One of the swinging links on a walking robot runs in a layer further out than its neighbour. This part holds that link's pivot away from the side plate.

- The pivot is a steel stud with an M5 thread and a shoulder 7.5 mm across its flat face. That shoulder must stand 8 mm from the plate's face.
- The stud screws into a metal rod, whose end is 6.6 mm across and flush with the plate. The rod passes through a 7.2 mm hole in the plate.
- The part must also stop the plate from sliding outward off the rod.
- The link behind the stud's head has an 8 mm hole with 0.4 mm chamfers, and rubs on this part's outer face.
- The link pulls sideways with up to 160 N, 11 mm from the plate.
- Quantity: 400 a year.

A plain ring is enough: 8 mm long, 12 mm outside and 5.2 mm in the bore, drilled and parted from 6061-T6 bar, faced to length and anodised.

The 12 mm outside does two things. It covers the plate's 7.2 mm hole by 2.4 mm all round, which keeps the plate on the rod. At the other end it gives the link a rubbing face 1.6 mm wide outside its chamfer. The 5.2 mm bore clears the M5 thread and leaves metal over the rod's end.

The side pull makes 160 x 11 = 1,760 N mm at the rod. To keep the ring from tipping over the rod's rim, 3.3 mm from the axis, the stud needs a preload of at least 1,760 / 3.3 = 530 N. An M5 steel thread gives several times that. Aluminium holds that clamp, whereas plastic would creep and let the stud loosen. Both faces must be square to the bore, or the journal leans.

CAD program (FreeCAD, mm):

```python
"""Rocker spacer."""

import FreeCAD as App
import Part
from FreeCAD import Vector

CLEAR = {2: 2.4, 2.2: 2.5, 2.9: 3.2, 3: 3.4, 4: 4.5, 5: 5.2}
SHEET = 6
WASHER_T = 1
ROCKER_DEPTH = WASHER_T
LEG_DEPTH = ROCKER_DEPTH + SHEET + WASHER_T  # a layer of its own
PIN_THREAD = 5
SPACER_D = 12
bore = CLEAR[PIN_THREAD]
outside = SPACER_D
height = LEG_DEPTH

sleeve = Part.makeCylinder(outside / 2, height)
sleeve = sleeve.cut(Part.makeCylinder(bore / 2, height + 2, Vector(0, 0, -1)))

result = sleeve
Part.show(result)
```
